We need a small carrier for a permanent marking on the battery lid of a firefighting robot, readable from the left side.

The lid is painted steel, 12 mm thick, and part of an explosion-proof enclosure, so nothing may pierce or thin it. The free strip beside the robot's nose is 34 mm wide, measured inward from the lid's left edge. Along the robot, two screw heads bound it, 96 mm apart. Both screws must stay free for a socket key.

It sees rain, fire water, heat, boots and cleaning brushes, and hands brush past it. No other load acts on it. One goes on each robot, 200 a year.

Because the lid may not be drilled, the plate has no holes and is glued on. That asks for a flat back and a fair area clear of the screws: 18 × 62 mm, or about 1,100 mm² of glue. That is a third of the strip's 34 × 96 mm.

Ordinary glue on the paint would leave the plate insulated, and brushes and hands can charge it. Through 0.2 mm of glue and paint it has about 150 pF to the lid; at 2 kV that stores 0.3 mJ, and 0.1 mJ is enough to light ethylene. So the glue is an electrically conductive epoxy, spread over the plate's whole back. The lid's designer is asked to mask 14 × 58 mm from the paint, centred under the plate. There the glue joins the plate to bare steel, and it laps 2 mm on to the paint all round, so that no bare steel is left open to the water.

Stainless 304 keeps a marking through water, heat and scrubbing without paint. A sheet 1 mm thick lies flat and hardly stands proud, so boots and brushes slide over it.

The laser cuts the outline, which needs no tool at 200 a year. The corners have a 2 mm radius, so they neither catch a sleeve nor start to peel. Tumbling takes off the sharp edges, and the plate is passivated. The face is left blank for the marking.

CAD program (CadQuery, mm):

```python
"""Lid plate. The origin is the middle of its glued back, not the lid's edge; x runs across the robot, y along it, z up."""

import cadquery as cq

LID_PLATE = (18, 62)  # glued with conductive epoxy over 14 x 58 of bare steel, which earths it
PLATE_T = 1

result = (
    cq.Workplane("XY")
    .box(*LID_PLATE, PLATE_T, centered=(True, True, False))
    .edges("|Z")
    .fillet(2)
)
```
